In a toy's dart launcher, this shaft carries the cam that fires the darts and the gear that turns it. Distances run from the gear's inner face toward the cam.

- Gear: acetal, bore 2.94 mm, 4.3 mm long, on the far side of that face; pressed on, and it must seat at a fixed place.
- A cap closes the case 4.6 mm beyond the face.
- Gear case: bearing from 3.3 to 13.6, which its draft widens from 3.22 to 3.43 mm on the way. It also takes the end thrust.
- Second bearing: 3.15 mm, from 31 to 32.5.
- Cam: acetal, bore 2.44 mm, from 33.1 to its floor at 38.6; pressed on last, through the bearings.
- 51 rpm in short bursts; 0.124 N m if the cam jams.
- Indoor air, some grease. 100,000 a year.

The gear needs a shoulder, and so does the thrust. One collar does both: 4 mm across and 3.2 mm long, it stops the gear on one side and runs 0.1 mm off the bearing's end on the other.

Turning that from 4 mm bar would throw away almost half of the metal along the whole shaft. Cold heading upsets the collar from about 5.7 mm of 3 mm wire, in seconds, which suits 100,000 a year. C10C is soft enough for it, and zinc plating keeps off rust.

The shaft is 3 mm thick, with 0.15 mm of play in the second bearing and 0.22 to 0.43 mm in the gear case's, which widens toward the cam. The cam's end is reduced to 2.5 mm, so it slips through both bearings untouched and only the cam grips it. A jam twists it, where the knurl's grooves leave 2.45 mm, with 16 x 124 N mm / (π x 14.7 mm³) = 43 MPa, which is little for steel. The press fits are weaker: once the acetal has relaxed to some 10 MPa, a smooth seat holds the gear with about 0.2 x 10 MPa x π x 9 mm² x 3.4 mm / 2 = 96 N mm, short of the jam's 124. So both seats get straight knurls, rolled after heading: 24 ridges 0.05 mm high, 3.05 mm across under the gear and 2.55 mm under the cam. Even if the acetal fills only half that height, a jam presses on the ridges with 124 N mm / (24 x 0.025 mm x 3.3 mm x 1.5 mm) = 42 MPa in the gear and, over 4.5 mm at a radius of 1.25 mm, with 37 MPa in the cam; acetal yields at about 60 MPa. The step lies 0.1 mm short of the cam, so the cam seats on the floor of its bore. Total length: 42.9 mm.

The part in CadQuery (millimetres):

```python
"""Cam shaft, with knurled seats for gear and cam. The gear's inner face lies at z = 10.6, and the cam toward -z."""

import cadquery as cq

LAUNCHER_STAGES = 3
WHEEL_FACE, STEP = 2.4, 3.0  # each stage lies one step further from the motor's axis
CROWN_BACK = 4.3
CASE_WALL = 1.4
AXLE_D, AXLE_END_D, COLLAR_D, COLLAR = 3.0, 2.5, 4.0, 3.2  # headed axles: the gear stops on the collar; seat and ends are knurled
HUB = WHEEL_FACE + 0.5 + CASE_WALL


def level(stage):
    """Underside of the wheel of a spur stage, counted from the crown gear."""
    return CROWN_BACK + 0.3 + STEP * (stage - 1)


def axle_profile(stages, low, high=None):
    """(radius, w) of an axle in its gear case. low, high: step and tip of each thin end; without high, it ends in the gear's hub."""
    seat, r, end, collar = level(stages), AXLE_D / 2, AXLE_END_D / 2, COLLAR_D / 2
    top = [(r, high[0] - 0.4), (end, high[0]), (end, high[1] - 0.4), (end - 0.3, high[1]), (0, high[1])] if high else [(r, seat + HUB - 0.4), (r - 0.3, seat + HUB), (0, seat + HUB)]
    return [(0, low[1]), (end - 0.3, low[1]), (end, low[1] + 0.4), (end, low[0]), (r, low[0] + 0.4), (r, seat - COLLAR), (collar, seat - COLLAR), (collar, seat), (r, seat), *top]


CASE_W = -1.5  # the gear case's origin, counted like the next two from the launcher's seam toward the cam
STAR_W = 21
CAM_SEAT = 26.5  # floor of the cam's bore
KNURL, RIDGES, GROOVE_R = 0.05, 24, 0.15  # what a rolled knurl adds to the diameter, its ridges, and the radius of the grooves between them


def cam_shaft_profile():
    return axle_profile(LAUNCHER_STAGES, (CASE_W - STAR_W + 0.1, CASE_W - CAM_SEAT))


profile = cam_shaft_profile()
gear_seat = level(LAUNCHER_STAGES)
seats = [(AXLE_D, gear_seat, gear_seat + HUB), (AXLE_END_D, CASE_W - CAM_SEAT, CASE_W - STAR_W)]  # diameter, and both ends of the gear's and the cam's bore

axle = cq.Workplane("XZ").polyline(profile).close().revolve(360, (0, 0, 0), (0, 1, 0))
for d, low, high in seats:  # the ridges keep clear of the bores' lead-ins and the shaft's chamfers
    ridges = cq.Workplane("XY").workplane(offset=low + 0.5).circle((d + KNURL) / 2).extrude(high - low - 1)
    grooves = (
        cq.Workplane("XY")
        .workplane(offset=low + 0.3)
        .polarArray((d - KNURL) / 2 + GROOVE_R, 0, 360, RIDGES)
        .circle(GROOVE_R)
        .extrude(high - low - 0.6)
    )
    axle = axle.union(ridges).cut(grooves)

result = axle
```
